- A slider moves across a crane rail on this rod. Datum: the rod's middle, on its axis.
- Bushes: two bronze bushes, 25 mm bore, for an f7 rod.
- Seats: 25.5 mm holes in two walls, with inner faces at ±68 mm and outer faces at ±78 mm.
- A plate lies on each outer face, with its lower edge 1.5 mm above the axis. One is 4 mm thick and permanent. The other is 6 mm thick and can be removed.
- The rod may not turn, and may move endways by 1.5 mm at most. With the removable plate off, it must slide out on that side.
- Worst load: 11.3 kN across the rod, 11 mm from the datum.
- Dry, dusty indoor air; 500 a year.

Stock hard-chromed rod in tempered C45 already has the f7 size and a running surface, so I only saw it and work the ends. The load bends it by 11.3 × 62 × 84 / 146 = 400 N·m between the seats' middles, or 260 MPa. The steel yields above 400.

It keeps one diameter from end to end, because a collar would stop it from sliding out. Each end is milled down to a flat 1 mm above the axis, over 4.5 mm. The half that remains reaches under the plate, with 0.5 mm between flat and edge, so the rod cannot turn. The step's shoulder stands 0.5 mm behind the plate, which allows 1 mm of endways play in all. Overall length is 164 mm. The rims have 2.5 mm chamfers to lead the rod through the bushes.

The part in CadQuery (millimetres):

```python
"""Guide rod. One diameter from end to end, so that it slides out through bushes and seats.

The axis runs along Z here, and +Y is up in use.
"""

import cadquery as cq

BODY_WIDTH = 156
ROD_SIZE = 25  # stock hard-chromed rod, f7
ROD_D = ROD_SIZE - 0.03  # the middle of f7
ROD_CHAMFER = 2.5
ROD_FLAT = 1  # the step's floor, above the axis
ROD_END_PLAY = 0.5
KEEPER_THICKNESS = 4
ROD_LENGTH = BODY_WIDTH + 2 * KEEPER_THICKNESS
ROD_STEP = KEEPER_THICKNESS + ROD_END_PLAY

rod = (
    cq.Workplane("XY")
    .circle(ROD_D / 2)
    .extrude(ROD_LENGTH / 2, both=True)
    .faces("<Z or >Z")
    .edges()
    .chamfer(ROD_CHAMFER)
)

steps = (
    cq.Workplane("XY")
    .pushPoints([(0, ROD_FLAT, end * ROD_LENGTH / 2) for end in (-1, 1)])
    .box(ROD_SIZE, ROD_SIZE, 2 * ROD_STEP, centered=(True, False, True))
)

result = rod.cut(steps)
```
